Eight unused card slots at the back of each server case need closing, but warm air must still leave through them. That makes 32,000 covers a year.

Take as datum the line where the slot plate's front face meets the top of the shelf, at the slot's centre. The opening is 14 wide and runs from 5 to 105 below the shelf. An M3 thread sits in the shelf, 9.2 to the right and 5.1 back. At 115.5 to 118.5 below the shelf a bridge leaves a gap 1.4 deep and 11.2 wide for the lower end; the floor is 125 below the shelf. Slots repeat every 20.32, and neighbours must not overlap. A PCIe card's bracket will later take the same place and the same screw. The cover carries no load but its screw's clamping.

Because a card's bracket must replace it, the cover copies that bracket's outline: 18.42 wide, 120 long, 0.8 thick. It is galvanised steel, and at 32,000 a year a progressive die pays.

The lower end narrows to a tongue 10.2 wide and 7.3 long, which drops behind the bridge, so one screw at the top is enough. The top folds back over the shelf. An ear on its right reaches 12.6 from the centre and leaves 1.6 mm of metal beyond the 3.6 mm screw hole. The flange's left side is cut back to 6.4, which keeps it 1.3 mm clear of the next cover's ear; at full width the two would overlap.

Forty-seven hexagons, 4.3 across flats at 5.6 pitch, let out the air. About 710 mm² of them lies over the opening. The webs between them are 1.3 mm, more than the sheet's thickness, as a punch needs.

CAD program (FreeCAD, mm):

```python
"""Slot cover. Origin: where its rear face meets the shelf's top."""

import math

import FreeCAD as App
import Part
from FreeCAD import Vector

SLOT_SCREW = (9.2, 5.1)
BRACKET, TONGUE = (18.42, 120, 0.8), (10.2, 7.3)  # PCIe bracket
SLOT_VENT = (4.3, 5.6)


def honeycomb(x, z, width, height, pitch):
    """Centres of staggered holes in a field about x, z."""
    rise = pitch * math.sqrt(3) / 2
    rows, steps = int(height / 2 / rise), int(width / pitch)
    return [(x + i * pitch / 2, z + j * rise) for j in range(-rows, rows + 1) for i in range(-steps, steps + 1) if (i + j) % 2 == 0]


def mirrored(points):
    """An outline from its right half."""
    return points + [(-x, y) for x, y in reversed(points)]


def prism(points, direction):
    """A closed outline, extruded."""
    return Part.Face(Part.makePolygon(points + points[:1])).extrude(direction)


width, length, t = BRACKET
taper = TONGUE[1] + (width - TONGUE[0]) / 2
outline = mirrored([(TONGUE[0] / 2, -length), (TONGUE[0] / 2, TONGUE[1] - length), (width / 2, taper - length), (width / 2, -4)])
blade = prism([Vector(x, 0, z) for x, z in outline], Vector(0, -t, 0))

# The bend and the flange, seen along x
left = -6.4
diagonal = math.sqrt(0.5)
outer = [Vector(left, -t, -t), Vector(left, t - 2 * t * diagonal, -t + 2 * t * diagonal), Vector(left, t, t)]
inner = [Vector(left, t, 0), Vector(left, t - t * diagonal, -t + t * diagonal), Vector(left, 0, -t)]
profile = Part.Wire([
    Part.makeLine(Vector(left, -t, -4), outer[0]),
    Part.Arc(*outer).toShape(),
    Part.makeLine(outer[2], Vector(left, 10, t)),
    Part.makeLine(Vector(left, 10, t), Vector(left, 10, 0)),
    Part.makeLine(Vector(left, 10, 0), inner[0]),
    Part.Arc(*inner).toShape(),
    Part.makeLine(inner[2], Vector(left, 0, -4)),
    Part.makeLine(Vector(left, 0, -4), Vector(left, -t, -4)),
])
flange = Part.Face(profile).extrude(Vector(width / 2 - left, 0, 0))
ear = Part.makeBox(12.6 - width / 2, 10 - 1.6, t, Vector(width / 2, 1.6, 0))
screw = Part.makeCylinder(3.6 / 2, 4 * t, Vector(*SLOT_SCREW, -2 * t))

# The hexagons stand on a corner
centres = honeycomb(0, -57, 2.2 * SLOT_VENT[1], 88, SLOT_VENT[1])
radius = SLOT_VENT[0] / math.sqrt(3)
corners = [(radius * math.sin(math.radians(a)), radius * math.cos(math.radians(a))) for a in range(0, 360, 60)]
vents = [
    prism([Vector(x + dx, -2 * t, z + dz) for dx, dz in corners], Vector(0, 4 * t, 0))
    for x, z in centres
]

cover = blade.multiFuse([flange, ear]).removeSplitter().cut([screw] + vents)

result = cover
Part.show(result)
```
